This part carries the fixed camera under a toy quadcopter's nose. Measure from the lens axis, and back from the trim frame's front face, mm.

- Camera module: 8 x 8 x 3, with a barrel 5.5 across and 2.2 long ahead of it. Its 3.2 lens tip shows through the front.
- Video board: front face 13.2 back; two 1.4 screws at 6.9 each side, 6.0 above the axis.
- Trim frame: glued round the front, 2.3 deep, opening 16.0 wide, from 4.1 below to 5.3 above. Outside, it is 18.2 wide, from 5.2 below to 8.2 above.
- Lower body: an opening 18.4 wide, from 5.2 below the axis, open upward, with a stop 11.0 back. In front, a ledge 8.2 above the axis can carry weight. It is 1.1 thick, and its edge, 0.16 ahead of the trim frame, stops the frame from sliding forward. Notches let down what stands proud of the frame: they reach 0.4 ahead within 8.0 of centre, and 1.1 ahead within 1.85.
- Upper body: a rib bears down 9.4 above the axis, 4.5 back, within 3.6 of centre.

It drops in from above and needs no screws of its own. The load is its 3 g in a crash. Make 200,000 a year.

The two body halves can trap this part, so it is a box with hooks. I make it in black ABS, injection moulded along the lens axis and open at the back, with no slide.

The box is 18.2 mm wide with 1.1 mm walls, which leaves 0.1 mm a side in the body. Its face is 15.8 mm wide, fits the trim frame, and stands 0.3 mm proud of it. The lens shows through a 3.5 mm hole.

Two hooks, 1.2 mm wide, reach 2.2 mm ahead of the trim frame and rest on the ledge. They continue back as ridges under the upper body's rib, so the part can't lift.

Inside, two cheeks guide the module with 0.15 mm a side, and a ledge at 3.4 mm sets its depth; it is glued there. The ledge catches only the module's lower 1.1 mm, so the top can lean forward by 1° before the barrel meets the front wall: hold the module square while the glue sets. Two 3.2 mm bosses run back to 13.2 mm and take the video board's screws.

CAD program (FreeCAD, mm):

```python
"""Camera housing. z runs back from the trim frame's front face, and y up from the lens axis; the helpers call +z up.
CAMERA_BACK and the names in _Y and _Z are measured on the whole craft: y back from its middle, z up from the floor."""

import math
import FreeCAD as App
import Part
from FreeCAD import Vector

CASE_WALL = 1.1
DRAFT = 1
RIB_DRAFT = 0.5
SPLIT_Z = 18  # where the two body halves meet
PLAY = 0.1
LEAD_IN = 0.3
PILOT_D = 1.1
BOSS_D = 3.2
VIDEO_SCREW_X, VIDEO_SCREW_Z = 6.9, 15.8
CAMERA_Y, CAMERA_BACK, CAMERA_Z, CAMERA_WIDTH, BEZEL_DEPTH = -37.5, -26.6, 4.6, 18.2, 2.3
FACE_WIDTH, FACE_Z, FACE_R, FACE_PROUD = 15.8, (5.8, 15), 1.0, 0.3
EYE_Z = 9.8
EYE_D = 3.5
MODULE_SIZE = 8
MODULE_T = 3
MODULE_SEAT = BEZEL_DEPTH + CASE_WALL
HOOK_X = 3
HOOK_REACH = 2.2
VIDEO_Y = -24.3
UP = Vector(0, 0, 1)


def tan(degrees):
    return math.tan(math.radians(degrees))


def oblong(x0, x1, y0, y1, z, radius=0):
    """A level rectangular wire, with rounded corners if it has a radius."""
    if not radius:
        return Part.makePolygon([Vector(x0, y0, z), Vector(x1, y0, z), Vector(x1, y1, z), Vector(x0, y1, z), Vector(x0, y0, z)])
    r = radius
    return Part.Wire([
        Part.makeLine(Vector(x0 + r, y0, z), Vector(x1 - r, y0, z)),
        Part.makeCircle(r, Vector(x1 - r, y0 + r, z), UP, 270, 360),
        Part.makeLine(Vector(x1, y0 + r, z), Vector(x1, y1 - r, z)),
        Part.makeCircle(r, Vector(x1 - r, y1 - r, z), UP, 0, 90),
        Part.makeLine(Vector(x1 - r, y1, z), Vector(x0 + r, y1, z)),
        Part.makeCircle(r, Vector(x0 + r, y1 - r, z), UP, 90, 180),
        Part.makeLine(Vector(x0, y1 - r, z), Vector(x0, y0 + r, z)),
        Part.makeCircle(r, Vector(x0 + r, y0 + r, z), UP, 180, 270),
    ])


def drafted(outline, height, angle=DRAFT):
    """An oblong's outline drawn up or down by height; it narrows by the angle as it goes."""
    x0, x1, y0, y1, z, radius = outline
    inset = abs(height) * tan(angle)
    end = oblong(x0 + inset, x1 - inset, y0 + inset, y1 - inset, z + height, radius and radius - inset)
    return Part.makeLoft([oblong(*outline), end], True, True)


def rib(x0, x1, y0, y1, tip, root):
    """A rib of that plan at its tip, which thickens toward its root."""
    return drafted((x0, x1, y0, y1, tip, 0), root - tip, -RIB_DRAFT)


def boss(d, tip, root):
    """A round boss or core on the z axis, d across at its tip."""
    height = abs(root - tip)
    return Part.makeCone(d / 2, d / 2 + height * tan(RIB_DRAFT), height, Vector(0, 0, tip), Vector(0, 0, root - tip))


def pin(d, z0, z1):
    return Part.makeCylinder(d / 2, z1 - z0, Vector(0, 0, z0))


def pilot(mouth, way, depth):
    """The cored hole in which a screw forms its thread; way is 1 if it leads up."""
    return boss(PILOT_D - 0.05, mouth + way * depth, mouth)


def funnel(d, mouth, way, size=LEAD_IN):
    """The lead-in of a hole d across on the z axis; way is 1 if the hole leads up."""
    return Part.makeCone(d / 2 + size, d / 2 - 0.1, size + 0.1, Vector(0, 0, mouth), Vector(0, 0, way))


def pair(*shapes):
    """Features of one side, and their mirror images."""
    return [*shapes, *(s.mirror(Vector(0, 0, 0), Vector(1, 0, 0)) for s in shapes)]


def camera_plan(half, low, high, depth, radius):
    return (-half, half, low - EYE_Z, high - EYE_Z, depth, radius)


def camera_room():
    back = CAMERA_BACK - CAMERA_Y
    room = drafted(camera_plan(CAMERA_WIDTH / 2 - CASE_WALL, CAMERA_Z + CASE_WALL, SPLIT_Z - CASE_WALL, back, 0.4), MODULE_SEAT - back, RIB_DRAFT)
    front = drafted(camera_plan(FACE_WIDTH / 2 - CASE_WALL, FACE_Z[0] + CASE_WALL, FACE_Z[1] - CASE_WALL, MODULE_SEAT, 0.4), -BEZEL_DEPTH)
    return room.fuse(front).removeSplitter()


back, top, cheek = CAMERA_BACK - CAMERA_Y, SPLIT_Z - EYE_Z, MODULE_SIZE / 2 + 1.5 * PLAY
housing = drafted(camera_plan(CAMERA_WIDTH / 2, CAMERA_Z, SPLIT_Z, back, 0.5), BEZEL_DEPTH - back, RIB_DRAFT)
face = Part.Face(oblong(*camera_plan(FACE_WIDTH / 2, *FACE_Z, -FACE_PROUD, FACE_R)))
housing = housing.fuse(face.extrude(UP * (FACE_PROUD + BEZEL_DEPTH)))
# Two ridges lie under the upper body's rib, and the hooks before them rest on the lower body's ledge
ridge = drafted((HOOK_X - 0.7, HOOK_X + 0.7, top - 0.4, top + CASE_WALL + 0.08, back, 0), BEZEL_DEPTH - back, RIB_DRAFT)
hook = drafted((HOOK_X - 0.6, HOOK_X + 0.6, top, top + CASE_WALL, BEZEL_DEPTH, 0), -BEZEL_DEPTH - HOOK_REACH, RIB_DRAFT)
housing = housing.multiFuse(pair(ridge)).removeSplitter()
housing = housing.multiFuse(pair(hook)).removeSplitter()
cheeks = pair(rib(cheek, cheek + CASE_WALL, -MODULE_SIZE, MODULE_SIZE / 4, MODULE_SEAT + MODULE_T, 0))  # the module's pocket
housing = housing.cut(camera_room().cut(cheeks))
housing = housing.cut(pin(EYE_D, -FACE_PROUD, CASE_WALL)).removeSplitter()

board = VIDEO_Y - CAMERA_Y
for side in (1, -1):  # two bosses carry the video board
    spot = Vector(side * VIDEO_SCREW_X, VIDEO_SCREW_Z - EYE_Z, 0)
    housing = housing.fuse(boss(BOSS_D, board, MODULE_SEAT - 0.2).translated(spot)).removeSplitter()
    housing = housing.cut(pilot(board, -1, board - MODULE_SEAT - 1).translated(spot))
    housing = housing.cut(funnel(PILOT_D, board, -1).translated(spot))

result = housing.removeSplitter()
Part.show(result)
```
